Operators slide the left blade guide arm along a rail to suit each bar, and want to find a setting again. Please design the scale for that rail.

The rail is 598 mm long. A groove 46 mm high and 3 mm deep runs along its front from end to end. Both guide arms lie against the rail's front face and bridge the groove; the left one slides over it, so nothing may stand out of the groove or rub on the arm.

Measured from the rail's right end, the fixed right arm covers the first 100 mm. Put the zero mark at 111 mm, and count leftward from there in inches and half inches for as far as the rail goes. The two must be easy to tell apart.

The rail is oiled daily and gets coolant and chips. The scale carries no load. 400 a year.

The scale must stay readable under oil and chips while an arm slides over it. I use a flat strip of 5052 aluminium, laser-cut, with engraved marks and figures, and glue it into the groove.

- **Thickness 2 mm.** In a groove 3 mm deep its face lies 1 mm below the rail's, so the arm passes without touching it.
- **598 x 42 mm.** It runs the full length of the rail, and leaves 2 mm above and below in the 46 mm groove, so the strip needs no close fit.
- **Marks 0.8 mm wide and 0.3 mm deep.** Being cut into the metal, they can't be wiped off as print can.
- **Two lengths.** Inch marks are 13 mm long and half-inch marks 8 mm. They stand along both edges.
- **Count.** Each edge has 20 inch marks, the first at zero. The last is at 111 + 19 x 25.4 = 593.6 mm, so another would miss the rail. Between them lie 19 half-inch marks.
- **Figures.** With marks alone, an operator would have to count inch marks from zero each time to find a setting again. So 0 to 18 are engraved at the inch marks, 8 mm high and 0.3 mm deep. They stand in the 14 mm between the two rows, with 3 mm free above and below. Their strokes are straight and as wide as the marks; the 1 has a flag and a foot, or it would look like one more mark. The last mark stays bare: it is 4.4 mm from the strip's end, and a 19, 10 mm wide, needs 5 mm on each side.

The part in CadQuery (millimetres):

```python
"""Rail scale.

x runs to the right, and the rail's right end is at x = 301. y = 0 is the rail's front face, and y runs into the rail.
z runs up, and the groove's lower edge is at z = 1088.
"""

import cadquery as cq

RAIL_X = (-297, 301)
SCALE_Z, SCALE_ZERO, TICK = (1088, 1134), 190, 12.7

SCALE_Y, TICK_WIDE = (1, 3), 0.8
TICK_ROWS = [  # inches and half inches, along both edges: the first tick's x, its span and the count
    (SCALE_ZERO - first * TICK, (z, z + way * length), 20 - first)
    for first, length in ((0, 13), (1, 8))
    for z, way in ((SCALE_Z[0] + 3, 1), (SCALE_Z[1] - 3, -1))
]
TICK_DEEP = 0.3

LYING, UPRIGHT, FIGURE_PITCH = (4.4, TICK_WIDE), (TICK_WIDE, 4.4), 5.6
STROKES = [  # of figures 8 high: each stroke's middle, its size and the figures that have it
    ((0, 3.6), LYING, "02356789"),
    ((0, 0), LYING, "2345689"),
    ((0, -3.6), LYING, "01235689"),
    ((-1.8, 1.8), UPRIGHT, "045689"),
    ((1.8, 1.8), UPRIGHT, "0234789"),
    ((-1.8, -1.8), UPRIGHT, "0268"),
    ((1.8, -1.8), UPRIGHT, "03456789"),
    ((0, 0), (TICK_WIDE, 8), "1"),
    ((-0.9, 3.6), (2.6, TICK_WIDE), "1"),  # its flag
]
FIGURES = [  # 0 to 18, at the inch marks: each figure and its x
    (figure, SCALE_ZERO - 2 * inch * TICK + FIGURE_PITCH * (k - (len(str(inch)) - 1) / 2))
    for inch in range(19)
    for k, figure in enumerate(str(inch))
]

piece = cq.Workplane("XY", origin=(RAIL_X[0], SCALE_Y[0], SCALE_Z[0] + 2)).box(
    RAIL_X[1] - RAIL_X[0],
    SCALE_Y[1] - SCALE_Y[0],
    SCALE_Z[1] - SCALE_Z[0] - 4,
    centered=False,
)

for x, span, count in TICK_ROWS:
    ticks = (
        cq.Workplane("XZ", origin=(0, SCALE_Y[0], 0))
        .pushPoints([(x - 2 * k * TICK, sum(span) / 2) for k in range(count)])
        .rect(TICK_WIDE, abs(span[1] - span[0]))
        .extrude(-TICK_DEEP)
    )
    piece = piece.cut(ticks)

for (x, z), size, having in STROKES:
    strokes = (
        cq.Workplane("XZ", origin=(0, SCALE_Y[0], sum(SCALE_Z) / 2))
        .pushPoints([(middle + x, z) for figure, middle in FIGURES if figure in having])
        .rect(*size)
        .extrude(-TICK_DEEP)
    )
    piece = piece.cut(strokes)

result = piece
```
